Design the beam that holds a hanging brush away from its mast. It starts on a flat upright steel plate, 200 high, and its axis runs level and square to that plate. It ends 280 out, on the web of a steel bracket that is 160 high and 150 wide.

The brush leans 4° from upright, with its lower end further from the mast, and the bracket leans with it. The bracket itself has no provision for the angle.

Bracket, drive and brush weigh 520 N, acting about 90 beyond the beam's end. The train pushes on the brush with 150 N, 750 below the beam, back toward the mast. The brush's lower end hangs about 1.4 m below the beam and shouldn't sway. Both neighbours are mild steel, painted grey. Quantity: 12 a year.

Any bend or twist of the beam is magnified at the brush's lower end, so stiffness decides and strength is plentiful. I take S235 box tube, 120 × 120 × 5, which is stiff in bending and in torsion and still leaves a rim for welding on the bracket's web.

At the root the moment is about 320 N m: weight times 0.37 m, plus 150 N times 0.75 m, plus a little for the lean. On a section modulus of about 81,000 mm³ that is 4 MPa. The end's slope is below 0.0001 rad, so 1.4 m lower the brush moves about 0.1 mm.

The lean costs one saw cut. The plate end is square and the outer end is mitred by 4°, which makes the top 276 long and the bottom 284. The bracket then lies flat on the cut with no wedge or filled gap. Apart from two saw cuts the tube needs no machining.

The model, in FreeCAD:

```python
"""Brush arm."""

import FreeCAD as App
import Part
from FreeCAD import Vector

MAST = (200, 200, 8, 16)
ARM_X = -400
ARM = (120, 120, 5, 10)
ARM_PLATE = (200, 20)
LOWER_TILT = 4


def size(span):
    return span[-1] - span[0]


def slab(w, h, r, span):
    """A rectangle with round corners, extruded along x."""
    box = Part.makeBox(size(span), w, h, Vector(span[0], -w / 2, -h / 2))
    return box.makeFillet(r, [e for e in box.Edges if e.BoundBox.XLength > size(span) / 2])


def box_tube(section, span):
    w, h, wall, r = section
    return slab(w, h, r, span).cut(slab(w - 2 * wall, h - 2 * wall, r - wall, span))


def make_brush_arm():
    """Its outer end, at the origin, is mitred to the lower brush's lean."""
    tube = box_tube(ARM, (-20, -MAST[0] / 2 - ARM_PLATE[1] - ARM_X))
    waste = Part.makeBox(100, 200, 200, Vector(-100, -100, -100))
    return tube.cut(waste.rotated(Vector(0, 0, 0), Vector(0, 1, 0), LOWER_TILT))


result = make_brush_arm()
Part.show(result)
```
